A tree-climbing robot needs its emergency stop button held out in front, facing the operator. The same part is the front foot when the robot is set down.

- Fixing: underside of the base plate, four M3 threads on a rectangle 22 wide by 11 deep. Its centre is the datum. The base plate's tongue ends 10 mm in front of it.
- Button: M16 panel type with a nut, 28 mm deep behind the panel's front face. Its mushroom is 29 mm across and ends 21 mm in front of the panel.
- Ground: two rear legs, about 83 mm behind the datum, end 46 mm below the base plate. This part must reach the same level and keep the mushroom off the ground.
- Load: at worst the whole robot, 60 N, on the foot's tip.
- Forest floor, dry weather. Two a year.

One strip can hold the button and be the foot if it is bent to a Z. The upper flange goes under the base plate, the web carries the button, and the toe runs forward 42 to 46 mm below the plate, under the mushroom. With the button 24 mm down, the mushroom clears the toe by 3.5 mm.

It is 5052 sheet, 4 mm thick and 32 mm wide, laser-cut and bent at 5 mm inside radius. With 60 N on the toe's tip, 29.5 mm in front of the first screws, the flange sees 1,770 N·mm. Across its two holes that is about 26 MPa, and the web beside the 16.25 mm button hole sees much the same, so there is plenty left for a rough landing.

The bends leave 28 mm of flat web for the button's collar and nut. The screw holes are 3.4 mm, less than the sheet's thickness, so they are drilled after bending.

The model, in CadQuery:

```python
"""Stop bracket. Holds the stop button out in front of the torso, facing the operator; its toe reaches under the mushroom.

The origin lies on the underside of the base plate, 77 mm behind the middle of the four screws; -Y is forward and Z is up."""

import cadquery as cq

M3_CLEAR = 3.4
STOP_HOLE_D = 16.25
STOP_Y = -96
STOP_DROP = 24
BRACKET_W, BRACKET_T, BRACKET_R, BRACKET_REAR, BRACKET_TOE, BRACKET_GRID, BRACKET_Y = 32, 4, 5, -66, -112, (22, 11), -77
GUARD_H = 46


def grid(size, mid=(0, 0)):
    return [(mid[0] + i * size[0] / 2, mid[1] + j * size[1] / 2) for i in (-1, 1) for j in (-1, 1)]


BRACKET_SCREWS = grid(BRACKET_GRID, (0, BRACKET_Y))

t, back = BRACKET_T, STOP_Y + BRACKET_T
outer, inner = [(STOP_Y, 0), (back, -GUARD_H)], [(STOP_Y, t - GUARD_H), (back, -t)]
bracket = (
    cq.Workplane("YZ")
    .polyline([(BRACKET_REAR, 0), outer[0], inner[0], (BRACKET_TOE, t - GUARD_H), (BRACKET_TOE, -GUARD_H), outer[1], inner[1], (BRACKET_REAR, -t)])
    .close()
    .extrude(BRACKET_W / 2, both=True)
)
for corners, radius in ((outer, BRACKET_R + t), (inner, BRACKET_R)):
    for y, z in corners:
        bracket = bracket.edges("|X").edges(cq.selectors.NearestToPointSelector((0, y, z))).fillet(radius)

result = (
    bracket
    .edges("|Z and (<Y or >Y)").fillet(2)
    .copyWorkplane(cq.Workplane("XZ", origin=(0, STOP_Y, 0)))
    .pushPoints([(0, -STOP_DROP)])
    .hole(STOP_HOLE_D, t)
    .copyWorkplane(cq.Workplane("XY"))
    .pushPoints(BRACKET_SCREWS)
    .hole(M3_CLEAR, t)
)
```
